This hood closes the front of a fire monitor's sensor box, clamps its window and gives two photodiodes their narrow views, one level and one upright, the upright view reaching from 3° below the axis to 59° above. Taking the bottom middle of the 64 × 81 mm box front as origin (across, up, in mm), M3 threads lie at (±15, 4.2) and (±22, 67.5), a camera at (−10, 42), a flame tube at (−10, 21), the level-view diode at (14, 18) and the upright-view diode at (14, 27), both 18 mm behind the front; the window, 44 × 54 × 2 mm, is centred at (0, 36) on a gasket squeezed to 2.4 mm. Stray light must stay out, the hall is damp, and 400 are needed a year.

Deep narrow slits, flared openings and hollows behind a sloping skin would need a mould with several cores. At 400 a year I print it in PA12.

The hood is 20 mm long and narrows to 52 × 54 mm. Both slits are 1.2 mm wide. At the front they stand 38 mm from their diodes, so each sees a strip about 1.2 / 38 = 1.8° wide. The upright slit runs from 25 to 70 mm height. Its low end looks down by atan(2 / 38) = 3°; its high end opens through the sloping roof 8 mm ahead of the box and looks up by atan(43 / 26) = 59°.

Behind the 2 mm skin the slits widen, so only the skin sets the view. The body is solid round them against stray light and mostly hollow elsewhere.

A pocket 4.4 mm deep holds the glass and its squeezed gasket. Camera and flame tube look out through widening cones, and the screw heads sit in pockets.

The model, in CadQuery:

```python
"""Bezel. The hood over the window: x across, y up, z forward. The tall slit finds the bearing, the level one then the elevation."""

import cadquery as cq

BOX_H = 81
WINDOW_GASKET_SET = 2.4
BOX_FAR = 32
CAMERA, FLAME_TUBE = (14, -10, 42, 30), (16, -10, 21, 38)  # thread, across, above the floor, length
DIODES, SLIT_Y, SLIT = (18, 27), 14, (1.2, 9)  # elevation and bearing diode above the floor; across; the elevation's slit
FAN_SLIT = (25, 70)
FAN_W = 4
BEZEL_L, BEZEL_FACE_W, BEZEL_FACE_H, WINDOW = 20, 52, 54, (44, 54, 2, 36)  # window: wide, high, thick, middle
BEZEL_SCREWS = [(side * y, z) for side in (-1, 1) for y, z in ((15, 4.2), (22, 67.5))]
CLEARANCE = {3: 3.4, 4: 4.5, 5: 5.5, 6: 6.6, 8: 9}
BEZEL_W, BEZEL_SEAT, BEZEL_WALL = 2 * BOX_FAR, 6.5, 2


def bezel_form(wall, start, end):
    sections = []
    for z in (start, end):
        width, height = (back + (face - back) * z / BEZEL_L for back, face in ((BEZEL_W, BEZEL_FACE_W), (BOX_H, BEZEL_FACE_H)))
        width, height = width - 2 * wall, height - 3 * wall
        section = cq.Sketch().rect(width, height).vertices().fillet(2).reset()
        sections.append(section.moved(cq.Location(cq.Vector(0, wall + height / 2, z))))
    return cq.Workplane("XY").placeSketch(*sections).loft()


glass = WINDOW[2] + WINDOW_GASKET_SET
hollow = (
    bezel_form(BEZEL_WALL, BEZEL_SEAT + 0.5, BEZEL_L - BEZEL_WALL)
    .cut(cq.Workplane("XY").pushPoints(BEZEL_SCREWS).rect(SLIT[1] + 3, SLIT[1] + 3).extrude(BEZEL_L))
    # solid round the slits, to keep stray light from the diodes
    .cut(cq.Workplane("XY", origin=(SLIT_Y - (SLIT[1] + 3) / 2, 0, 0)).box(BEZEL_W, BOX_H, BEZEL_L, centered=False))
)

fan_foot = cq.Workplane("XY", origin=(SLIT_Y, FAN_SLIT[0], glass))
fan = (
    bezel_form(BEZEL_WALL, glass, BEZEL_L - BEZEL_WALL)
    .intersect(fan_foot.box(FAN_W, FAN_SLIT[1] - FAN_SLIT[0], BEZEL_L, centered=(True, False, False), combine=False))
    .union(fan_foot.box(SLIT[0], FAN_SLIT[1] - FAN_SLIT[0], BEZEL_L, centered=(True, False, False), combine=False))
)

bezel = (
    bezel_form(0, 0, BEZEL_L)
    .cut(hollow)
    .cut(cq.Workplane("XY").center(0, WINDOW[3]).rect(WINDOW[0] + 0.6, WINDOW[1] + 0.6).extrude(glass))
)
for d, x, y, _ in (CAMERA, FLAME_TUBE):
    bezel = bezel.cut(cq.Workplane(obj=cq.Solid.makeCone(6, 9.5, BEZEL_L, cq.Vector(x, y, 0))))
bezel = (
    bezel.cut(fan)
    .cut(cq.Workplane("XY").center(SLIT_Y, DIODES[0]).rect(SLIT[1], SLIT[0]).extrude(BEZEL_L))
    .cut(cq.Workplane("XY").center(SLIT_Y, DIODES[0]).rect(SLIT[1], SLIT[1]).extrude(BEZEL_L - BEZEL_WALL))
    .cut(cq.Workplane("XY", origin=(0, 0, BEZEL_SEAT)).pushPoints(BEZEL_SCREWS).circle(3.1).extrude(BEZEL_L))
    .cut(cq.Workplane("XY").pushPoints(BEZEL_SCREWS).circle(CLEARANCE[3] / 2).extrude(BEZEL_SEAT))
)

result = bezel
```
